This is the fixed base of a spin table that carries a satellite and its rocket stage. Heights count from the face on which the bearing hub sits.
- Hub: 260 mm shoulder, with a pilot 219.7 mm across and 4 mm long that points down into the base. Twelve M6 screws on a 118 mm radius come down through the hub, and their tips reach 8.3 mm below the face.
- Launch pad below: twelve M10 bolts on a 146 mm radius.
- Load: a tilting moment of 1.7 kN m from any side.
- Rotating parts sweep past outside the hub: from 17 mm above the face out to a 158 mm radius, and from 3 mm above it beyond that.
- Outdoor pad, dry storage.
- Two a year.

The base has to pass 1.7 kN m from one bolt circle to another 28 mm further out. The worst hub screw pulls with 4 x 1,700 / (12 x 0.236) = 2.4 kN.

A flat ring of 6061-T6 plate, 330 mm across and 10 mm thick, does this. Between the M6 holes 56 mm of plate is left, so bending is 2,400 x 28 / (56 x 10² / 6) = 72 MPa, about a quarter of yield. The thickness also holds the full 8.3 mm of screw and keeps the tips off the pad.

Every feature goes straight through, so the laser cuts the whole outline and only the twelve M6 threads are left to tap. The 220 mm bore leaves the hub's pilot 0.15 mm a side, which suits a laser-cut edge. The M10 bolts get 11 mm holes, with 13.5 mm of plate outside them. Hexagon heads on plain washers stand 8.4 mm high and reach out to a 156 mm radius, so the rotating parts pass over and outside them.

CAD program (FreeCAD, mm):

```python
"""Table plate. z = 0 is the underside, on the pad; the hub sits on the face at z = 10."""

import math

import FreeCAD as App
import Part
from FreeCAD import Vector

TABLE_D, TABLE_T, ANCHOR_D, ANCHOR_R = 330, 10, 11, 146
HUB_PILOT = 220
HUB_BOLT_R = 118
TABLE_BOLTS = 12

plate = Part.makeCylinder(TABLE_D / 2, TABLE_T)
holes = [Part.makeCylinder(HUB_PILOT / 2, TABLE_T + 2, Vector(0, 0, -1))]
for radius, diameter in ((ANCHOR_R, ANCHOR_D), (HUB_BOLT_R, 6)):
    for i in range(TABLE_BOLTS):
        angle = 2 * math.pi * i / TABLE_BOLTS
        position = Vector(radius * math.cos(angle), radius * math.sin(angle), -1)
        holes.append(Part.makeCylinder(diameter / 2, TABLE_T + 2, position))

result = plate.cut(holes)
Part.show(result)
```
